At the tail of a servomotor, a brake and a small network board need one housing. Datum: the motor's axis at the rear face that the brake stands on; the port side is −y.

- Brake: 31 mm across, 17 mm long; two M2.5 threads in its end, 4.5 mm deep, at z ±8 mm.
- Brake's leads: two, 0.6 mm thick, from its rim on the port side, 11.6 mm back, at z −7 and −7.7 mm. They run forward at y −18.3 mm and out through a notch in the motor's rear face.
- Board: 20 mm wide, 1.2 mm thick, square to y, its outer face at y −24.5 mm; it reaches from 1 mm ahead of the datum to 17.7 mm behind. It must travel with the housing and plug forward into a fixed socket as the housing goes on.
- Jack on the board: 13.3 × 16 mm, centred 10.6 mm back, mouth at y −41 mm.
- Keys for the motor's screws pass beyond z ±19.8 mm; keep that clear.
- Loads: a network plug pushed in and pulled out by hand.
- The brake coil gives off 5 W.
- 200 a year, no mould.

The rooms for brake, board and jack all open to the front, so nothing is undercut. Milling it would still take two set-ups and a long, thin cutter for the board's grooves, 1.7 mm wide and 18 mm deep, and 200 a year won't pay for a mould. I print it in black PA12 powder, open side up.

Beside the brake the walls are 1.5 mm. The cap is 34.4 mm high, which leaves 0.2 mm above and below the brake and keeps clear of the keys. The board slides into two grooves 1.7 mm wide, with 0.25 mm of play a side for the printed surface. They hold it against the plug's push, and the play lets its pins find the socket.

A pod covers the jack on three sides and stops at y −39.7 mm, so the mouth stands 1.3 mm proud and a plug can latch. The end wall is 7.5 mm thick. The M2.5 heads sink 5 mm into it and bear on the last 2.5 mm. Nylon carries heat badly, so the brake's temperature inside has to be tested.

The part in FreeCAD (millimetres):

```python
"""Network cap."""

import FreeCAD as App
import Part
from FreeCAD import Vector

X = Vector(1, 0, 0)
PRINT_PLAY = 0.25  # a side, in the printed pieces

BRAKE_L = 17
NET_CAP_H, NET_CAP_L, NET_CAP_NEAR, NET_CAP_R, NET_CAP_EDGE = 34.4, 24.5, -33, 9, 3.5
NET_CAP_BOLTS, NET_CAP_ROOM_Y = [(0, -8), (0, 8)], -20
NET_CAP_HOLE_D, NET_CAP_COUNTERBORE = 2.9, (5.2, 5)
POD_L, POD_H, POD_FACE, POD_WALL, POD_R = 19.5, 20.4, -39.7, 1.5, 1
RJ45 = (13.3, 16, 16.5)
RJ45_FACE = -41
THIN_BOARD_T = 1.2
NET_BOARD, NET_BOARD_Y = (-1, POD_L - POD_WALL - 0.3, 10), RJ45_FACE + RJ45[2]


def block(length, y0, y1, half_height):
    """A box from x = 0, between y0 and y1, centred on z = 0."""
    return Part.makeBox(length, y1 - y0, 2 * half_height, Vector(0, y0, -half_height))


def round_along_x(box, r):
    return box.makeFillet(r, [e for e in box.Edges if e.BoundBox.XLength > 1])


inside, half, room = POD_L - POD_WALL, RJ45[1] / 2 + 0.3, NET_CAP_H / 2 - POD_WALL

cap = round_along_x(block(NET_CAP_L, NET_CAP_NEAR, NET_CAP_H / 2, NET_CAP_H / 2), NET_CAP_R)
cap = cap.makeFillet(NET_CAP_EDGE, [e for e in cap.Edges if e.CenterOfMass.x > NET_CAP_L - 0.01])

pod = block(POD_L, POD_FACE, 0, POD_H / 2)
pod = pod.makeFillet(POD_R, [e for e in pod.Edges
                             if e.BoundBox.YLength > 1 and e.CenterOfMass.x > POD_L - 0.01])
cap = cap.fuse(pod).removeSplitter()

cap = cap.cut(round_along_x(block(BRAKE_L, NET_CAP_ROOM_Y, room, room), NET_CAP_R - POD_WALL))
cap = cap.cut(block(inside, POD_FACE, NET_CAP_ROOM_Y + 1, half))
cap = cap.cut(block(inside, NET_BOARD_Y - PRINT_PLAY, NET_BOARD_Y + THIN_BOARD_T + PRINT_PLAY,
                    NET_BOARD[2] + PRINT_PLAY))  # the board slides in these grooves

for y, z in NET_CAP_BOLTS:
    cap = cap.cut(Part.makeCylinder(NET_CAP_HOLE_D / 2, NET_CAP_L, Vector(0, y, z), X))
    cap = cap.cut(Part.makeCylinder(NET_CAP_COUNTERBORE[0] / 2, NET_CAP_COUNTERBORE[1],
                                    Vector(NET_CAP_L, y, z), -X))

result = cap.removeSplitter()
Part.show(result)
```
